- Lower deck of a delivery robot. It carries 13 kg of batteries, two motor drivers and a relay, and passes the upper body's weight down.
- Positions are x, y in mm from the point midway between the wheels; the front is −y.
- Eight 16 mm pillars stand below, with M6 ends: (±160, −140), (±110, ±62), (±160, 115).
- Four like them stand above: (±140, −105), (±140, 150). The front two press down with 200 N each.
- Suspension springs push up with 47 N at (±164, 65), each round a rod with an M6 end.
- Battery pan: M5 at (±62, 183). Its guides: M4 at (±110.7, 35), (±110.7, 137), (0, −14.7).
- Drivers: M3 at x ±33 and ±99, y −111 and −33. Relay: M4 at (±25, −135).
- Cables pass at (0, −48) through a grommet for a 40 mm hole.
- The tyres' inner faces are at x = ±192.
- 300 a year.

The deck is a flat hole pattern with moderate loads, so I cut it by laser from 4 mm S235, tap it and powder coat it. There are no bends.

It measures 350 × 350 mm with 14 mm corners, centred at y = 20. The edges at x = ±175 stay 17 mm inside the tyres and leave 7.7 mm of steel outside the spring rods' holes.

The upper pillars don't stand on the lower ones, so each pair has its own screws. They are only 40 mm apart. Taking a strip 40 mm wide as a cantilever, 200 N × 40 mm on 107 mm³ gives 75 MPa, against a yield of 235.

Pillars and spring rods get 6.6 mm clearance holes, since their threads are in the rods and pillars. Everything else that stands on top gets a tapped hole, so that nobody has to hold a nut under the deck once the drives are in place.

The part in CadQuery (millimetres):

```python
"""Battery deck."""

import math
import cadquery as cq

SIDES = (1, -1)
CLEAR = {2.5: 2.7, 3: 3.4, 4: 4.5, 5: 5.5, 6: 6.6, 8: 9}  # clearance holes
LOW_PILLARS = [(s * x, y) for s in SIDES for x, y in ((160, -140), (110, -62), (110, 62), (160, 115))]
HIGH_PILLAR_YS = (-105, 150)
HIGH_PILLARS = [(s * 140, y) for s in SIDES for y in HIGH_PILLAR_YS]
DECK_T = 4
DECK = (350, 350)
DECK_Y = 20
GROMMET_HOLE = 40
DECK_WAY = (0, -48)
BATTERY = (181, 77, 167)
BATTERY_YS = (44, 126)
BATTERY_FRONT = BATTERY_YS[0] - BATTERY[1] / 2
BRACKET_T = 2
STRAP_T = 1.2
BATTERY_PLAY = 1.5
BATTERY_ROOM = STRAP_T + BATTERY_PLAY
PAN_X = BATTERY[0] / 2 + BATTERY_ROOM + BRACKET_T
PAN_FRONT = BATTERY_FRONT - BATTERY_ROOM - BRACKET_T
PAN_SCREWS = [(s * 62, 183) for s in SIDES]
CLIP_HOLE = 15
CLIP_PLAY = 0.5
CLIPS = [*((s * (PAN_X + CLIP_PLAY), y, 90 - 90 * s) for s in SIDES for y in (35, 137)), (0, PAN_FRONT - CLIP_PLAY, -90)]
MOTOR_FACE = 138
CHEEK_T, CHEEK_GAP = 5, 42
CHEEK_FACE = MOTOR_FACE + 2 * CHEEK_T + CHEEK_GAP
ARM_MIDDLE = (MOTOR_FACE + CHEEK_FACE) / 2
SPRING_Y = 65
DRIVER_BOARD = (76, 88)
DRIVER_AT = [(s * 66, -72) for s in SIDES]
BOARD_MARGIN = 5
UNITS = {
    "relay": (36, 36, 50, 50, 0, -135, 0),
    "converter": (70, 56, 28, 84, 118, 42, 90),
    "terminals": (76, 24, 16, 90, -125, 22, 90),
    "fuse": (44, 30, 22, 58, -127, 110, 90),
    "battery": (22, 12, 12, 34, -92, 120, 90),
    "diode": (30, 16, 12, 44, -97, 22, 90),
    "sound": (50, 34, 16, 64, 0, -62, 90),
    "radio": (34, 26, 12, 48, 116, 120, 0),
}
LOW_UNITS = ("relay",)


def grid(across, along, at=(0, 0)):
    return [(at[0] + i * across / 2, at[1] + j * along / 2) for i in SIDES for j in SIDES]


def board_holes(size, at=(0, 0)):
    return grid(size[0] - 2 * BOARD_MARGIN, size[1] - 2 * BOARD_MARGIN, at)


def unit_screws(name):
    *_, pitch, x, y, turn = UNITS[name]
    return [(x, y + s * pitch / 2) if turn else (x + s * pitch / 2, y) for s in SIDES]


CLIP_SCREWS = [(x + CLIP_HOLE * round(math.cos(math.radians(a))), y + CLIP_HOLE * round(math.sin(math.radians(a)))) for x, y, a in CLIPS]
DRIVER_HOLES = [p for at in DRIVER_AT for p in board_holes(DRIVER_BOARD, at)]
DECK_UNIT_SCREWS = [p for name in LOW_UNITS for p in unit_screws(name)]
DECK_TAPS = {5: PAN_SCREWS, 4: CLIP_SCREWS + DECK_UNIT_SCREWS, 3: DRIVER_HOLES}


def holes(plate, table):
    """Cuts round holes through the plate; table: diameter, places."""
    for d, places in table.items():
        plate = plate.faces(">Z").workplane(origin=(0, 0, 0)).pushPoints(places).hole(d)
    return plate


deck = cq.Workplane("XY").moveTo(0, DECK_Y).rect(*DECK).extrude(DECK_T).edges("|Z").fillet(14)
deck = holes(deck, {CLEAR[6]: LOW_PILLARS + HIGH_PILLARS + [(s * ARM_MIDDLE, SPRING_Y) for s in SIDES], GROMMET_HOLE: [DECK_WAY]})
deck = holes(deck, DECK_TAPS)

result = deck
```
